A lifting robot's ring gear turns round this fixed part, and a camera looks down through it at codes on the floor. Heights are from its seat on the base plate.
- Base: 84 mm bore, 15 mm deep, with four M6 threads on a 118 mm circle. The seat lies in a round pocket, 138 mm wide and 20 mm deep.
- Bearing: 100 × 125 × 13 mm, inner ring from height 43 to 56, its face up to 108 mm in diameter.
- On top, a camera plate 106 mm across is screwed down by four M5 on an 86 mm circle.
- The camera hangs inside from the top: 32 mm square, 51 mm across its ears, 42 mm long. It needs a clear view down, at least 60 mm wide.
- Two 3.5 mm cables, the camera's own and one that comes down through the plate from a second camera on top, leave sideways, between heights 20 and 37, toward the rim at one side: midway between two M6 threads, and in line with one M5.
- Gear teeth push sideways with 0.8 kN at height 53.
- 200 a year, indoors.

Bearing seat and base spigot must share one axis, and the middle must stay open: a turned sleeve with a flange. The side push makes 0.8 kN × 53 mm = 42 N m, under 1 MPa in a body of 105 mm outside and 72 mm inside. Aluminium 6061 is strong enough and light, and thick-walled tube saves drilling out the core.

The 72 mm bore clears the camera and its view. The body's 105 mm diameter forms a 2.5 mm shoulder under the bearing and touches only the inner ring. The hub ends flush with the bearing at height 56, so the plate above also keeps the ring from lifting off. It doesn't clamp it: the ring may be up to 0.2 mm narrower than 13 mm, and the gear's weight takes up that play.

A spigot 5 mm long centres the hub in the base. The flange is 136 mm across and 8 mm thick, wide enough for the M6 heads beside the body. A 25 mm side hole at height 25 lets both cables out.

The part in OpenSCAD (millimetres):

```openscad
// Gear hub.

$fn = 192;
eps = 0.01;

FLOOR_Z = 30;
FLOOR_T = 8;
FRAME_Z = FLOOR_Z + FLOOR_T;
BASE_SEAT = 15;
BASE_Z = FRAME_Z + BASE_SEAT;
RING_BEARING = [100, 125, 13];
GEAR_Z = 96;
HUB_SPIGOT = 84;
HUB_BORE = 72;
HUB_WAIST = 105;
HUB_FLANGE_T = 8;
HUB_PCD = 118;
HUB_TOP_PCD = 86;
HUB_CABLE_Z = 78;
HUB_CABLE_D = 25;
HUB_Z = GEAR_Z + RING_BEARING[2];
PITCH = [[3, 0.5], [4, 0.7], [5, 0.8], [6, 1], [8, 1.25], [10, 1.5], [20, 1], [22, 1]];  // M20 and M22 are fine threads
CLEAR = [[3, 3.4], [4, 4.5], [5, 5.5], [6, 6.6], [8, 9], [10, 11]];

module circle_of(pcd, count, start = 45) {
    for (k = [0 : count - 1])
        rotate([0, 0, start + 360 * k / count])
            translate([pcd / 2, 0, 0])
                children();
}

// Blind holes that end in the drill's point.
module drilled(d, depth) {
    rotate_extrude()
        polygon([[0, eps], [0, -depth - d / 2 / tan(59)], [d / 2, -depth], [d / 2, eps]]);
}

// Blind threads: the core hole goes three pitches deeper.
module tapped(m, depth) {
    pitch = lookup(m, PITCH);
    translate([0, 0, -depth])
        cylinder(d = m, h = depth + eps);
    drilled(m - pitch, depth + 3 * pitch);
}

function toward(p, n, c) = p + c * (n - p) / norm(n - p);
function xy(corner) = [corner[0], corner[1]];

// The corners [r, z] of a turned profile; a corner [r, z, c] is chamfered by c.
function chamfered(profile) = let (count = len(profile)) [
    for (k = [0 : count - 1])
        let (corner = profile[k], p = xy(corner))
            each len(corner) > 2
                ? [for (n = [profile[(k + count - 1) % count], profile[(k + 1) % count]])
                      toward(p, xy(n), corner[2])]
                : [p]
];

HUB_SEAT = GEAR_Z - BASE_Z;
HUB_H = HUB_Z - BASE_Z;
HUB_FLANGE_D = HUB_PCD + 18;
GEAR_HUB = [
    [HUB_BORE / 2, -5, 0.5],
    [HUB_SPIGOT / 2 - 0.02, -5, 0.8],
    [HUB_SPIGOT / 2 - 0.02, 0],
    [HUB_FLANGE_D / 2, 0, 0.5],
    [HUB_FLANGE_D / 2, HUB_FLANGE_T, 0.5],
    [HUB_WAIST / 2, HUB_FLANGE_T],
    [HUB_WAIST / 2, HUB_SEAT],
    [RING_BEARING[0] / 2, HUB_SEAT],
    [RING_BEARING[0] / 2, HUB_H, 0.8],
    [HUB_BORE / 2, HUB_H, 0.5]
];

module hub() {
    difference() {
        rotate_extrude()
            polygon(chamfered(GEAR_HUB));

        circle_of(HUB_PCD, 4)
            translate([0, 0, -eps])
                cylinder(d = lookup(6, CLEAR), h = HUB_FLANGE_T + 2 * eps);

        translate([0, 0, HUB_H])
            circle_of(HUB_TOP_PCD, 4, 0)
                tapped(5, 10);

        // the cameras' cables leave under the ring gear
        translate([0, 0, HUB_CABLE_Z - BASE_Z])
            rotate([90, 0, 0])
                cylinder(d = HUB_CABLE_D, h = HUB_PCD);
    }
}

hub();
```
